The driven axle of a small toy car carries two wheels and one gear, all pressed on. Positions run along the axle from the car's middle.

- Bearings: two fork slots, 1.32 mm wide, at ±9.8. The car's weight bears on the axle out to ±13.8.
- Wheels: inner faces at ±14.1, blind bores of 1.18 ±0.035 mm, 5 mm deep. The axle bottoms in both.
- Gear: bore 1.37 ±0.035 mm, 3.5 mm long, from +5.0 to +8.5. It goes on from the + end and must stop at +5.0 by itself.

The axle floats 0.3 mm either way. A child's hand can put 25 N on each wheel, acting at ±18.4. Drive torque is only 0.21 mN m. It runs dry and must not rust. 50,000 a year.

Bending sizes the wire. With the float taken up, 25 N acts 4.9 mm outside the bearing, and 1.2 mm wire sees 25 x 4.9 / 0.170 = 720 MPa. Soft wire would stay bent; 23MnB4 hardened to a yield of about 1,050 MPa does not. Nickel plating keeps off rust.

The gear has to pass the end where a wheel will grip, and that end is knurled to about 1.3 mm. So the gear gets its own raised seat of 1.4 mm, and its bore slides clear over the knurl. A 2 mm collar, 0.5 mm thick, stops it at +5.0.

Cold heading swells seat and collar out of the wire, with no turning and no extra ring. The seat starts with a 0.3 mm taper. The axle is 38.2 mm long, so it bottoms in both wheels, and its ends have 0.15 mm chamfers. The knurls are rolled on afterwards.

The part in CadQuery (millimetres):

```python
"""Rear axle. The gear slips clear over the rim's knurl, and is pressed onto a raised seat as far as a collar"""

import cadquery as cq

LEAD_IN = 0.3
AXLE_D, AXLE_CHAMFER = 1.2, 0.15
END_FLOAT = 0.6
REAR_HUB_X = 13.8
RIM_HOLE = 5  # the axle bottoms in it, which sets the end float
REAR_RIM_X = REAR_HUB_X + END_FLOAT / 2
REAR_AXLE_L = 2 * (REAR_RIM_X + RIM_HOLE)
MOTOR_X = 5  # front face of the can
PINION_GAP, PINION_W = 1, 3
GEAR_W = 2
GEAR_HUB_L = 3.5
GEAR_X = MOTOR_X + PINION_GAP + PINION_W / 2  # middle of both rows of teeth
GEAR_SEAT_D, COLLAR_D, COLLAR_T = 1.4, 2, 0.5
COLLAR_X = GEAR_X + GEAR_W / 2 - GEAR_HUB_L  # the face on which the gear stops


def turned(profile):
    """An upright round body through (radius, z) points."""
    return (
        cq.Workplane("XZ")
        .polyline([(0, profile[0][1]), *profile, (0, profile[-1][1])])
        .close()
        .revolve(360, (0, 0, 0), (0, 1, 0))
    )


# Hardened and plated wire. The knurls under the rims and the gear are rolled on it, but left undrawn
radius, half = AXLE_D / 2, REAR_AXLE_L / 2
seat, end = GEAR_SEAT_D / 2, COLLAR_X + GEAR_HUB_L

result = turned([
    (radius - AXLE_CHAMFER, -half),
    (radius, -half + AXLE_CHAMFER),
    (radius, COLLAR_X - COLLAR_T),
    (COLLAR_D / 2, COLLAR_X - COLLAR_T),
    (COLLAR_D / 2, COLLAR_X),
    (seat, COLLAR_X),
    (seat, end - LEAD_IN),
    (radius, end),
    (radius, half - AXLE_CHAMFER),
    (radius - AXLE_CHAMFER, half),
])
```
